A small hinged door closes flush in the 1.6 mm wall of an electronics box. At its free edge something must stop it from swinging inward and give its latch a hold.

From the lower corner of the opening on the latch side, x away from the opening, z up:
- The opening is 108 high. The door's edge is at x = -0.5.
- Holes for 2.5 mm rivets are in the wall at x = 5, z = 7, 54 and 101.
- The wall's inner face is flat as far as x = 10.6, where it bends.
- The latch's cam turns in behind this part at z = 59 to 75 and reaches x = 9. Its face runs 2.4 mm behind the wall's inner face.
- Someone leaning on the door with 100 N puts about half on this edge.
- One a robot, 100 a year.

A flat strip riveted behind the jamb does both jobs: its edge shows in the opening and stops the door, and its back is what the cam hooks behind.

The thickness is settled by the cam. There are 2.4 mm, and a 1.6 mm strip leaves 0.8 for paint and for the latch to slip in. I cut it from 5052 sheet of that gauge by laser and powder-coat it.

It runs from x = -2.5 to 10. That laps the door by 2 mm, backs the cam over its whole reach and still lies on the flat of the wall. It is 106 mm long, 1 mm short of the opening at each end, so the door is supported along nearly its whole edge. With 50 N on a lap this short, the bending is negligible. Three 2.6 mm rivet holes match the wall, and the corners are rounded to 1.5 mm.

CAD program (FreeCAD, mm):

```python
"""Box door stop.

The origin is the opening's lower corner on the latch side, on the wall's inner face.
x points away from the opening, y up (the brief's z) and z out of the box.
"""

import FreeCAD as App
import Part
from FreeCAD import Vector

SKIN = 1.6
CLEAR = {2.5: 2.6, 3: 3.4, 4: 4.5, 5: 5.5, 6: 6.6}  # holes for rivets and screws
BOX_DOOR_HIGH = 108
BOX_RIVETS_Z = (7, 54, 101)

STOP_RIVETS = [Vector(5, z, SKIN) for z in BOX_RIVETS_Z]


def drill(piece, spots, d, deep):
    """Cuts the holes of a pattern in the piece."""
    holes = [Part.makeCylinder(d / 2, deep, spot, Vector(0, 0, -1)) for spot in spots]
    return piece.cut(holes)


def block(x, y, z):
    """A box between the given limits."""
    corner = Vector(min(x), min(y), min(z))
    return Part.makeBox(abs(x[1] - x[0]), abs(y[1] - y[0]), abs(z[1] - z[0]), corner)


stop = block((-2.5, 10), (1, BOX_DOOR_HIGH - 1), (-SKIN, 0))
stop = stop.makeFillet(1.5, [e for e in stop.Edges if e.BoundBox.ZLength > SKIN / 2])
stop = drill(stop, STOP_RIVETS, CLEAR[2.5], 2 * SKIN)

result = stop
Part.show(result)
```
